A shelf on each flank of a subsea vehicle carries an electrical junction box, and its rear end needs support from below. The shelf is 51 thick, its underside lies 3,600 above the ground, and it reaches from the body's side, 1,194 from the centre plane, out to 2,250. The body offers the edge of a 152 thick wall to weld to, at any height under the shelf. Box and shelf weigh about 530 kg together, and the ship's lift can double that. Make two a year, for a lifetime in sea water.

A triangular bracket does this with the least fuss: it hangs on the wall's edge and holds the shelf along its full width. I flame-cut it from 51 mm S355, the shelf's own plate, and weld both edges. It is 580 high at the wall and 70 at the tip.

The middle is cut out as a triangle with rounded corners, which leaves a 110 upright, a 100 top strip and a sloping strut about 105 wide at its narrowest. If the whole doubled weight, 10.4 kN, hung at the tip, the strut at 29 degrees would carry 10.4 / sin 29° = 21 kN, or 4 MPa. The load would allow much thinner plate. For two pieces, cutting them from plate that is already on the table is worth more than the weight saved.

The part in build123d (millimetres):

```python
"""Junction stay, drawn lying flat: x is the distance from the vehicle's centre plane, y the height above the ground, and z runs through the plate's thickness."""

from build123d import *

T50 = 50.8
BODY_Y = 1194
BRACKET_Z = 3600


def outline(*corners, mode=Mode.ADD):
    """A closed outline. A third number rounds that corner."""
    face = Face(Wire.make_polygon([c[:2] for c in corners]))
    for x, y, radius in (c for c in corners if len(c) == 3):
        face = face.fillet_2d(radius, [face.vertices().sort_by_distance((x, y, 0))[0]])
    add(face if face.normal_at().Z > 0 else -face, mode=mode)


with BuildPart() as part:
    with BuildSketch():
        outline((BODY_Y, 3020), (BODY_Y + 130, 3020), (2250, BRACKET_Z - 70), (2250, BRACKET_Z), (BODY_Y, BRACKET_Z))
        outline((BODY_Y + 110, 3150, 30), (1980, BRACKET_Z - 100, 15), (BODY_Y + 110, BRACKET_Z - 100, 30), mode=Mode.SUBTRACT)
    extrude(amount=T50)

result = part.part
```
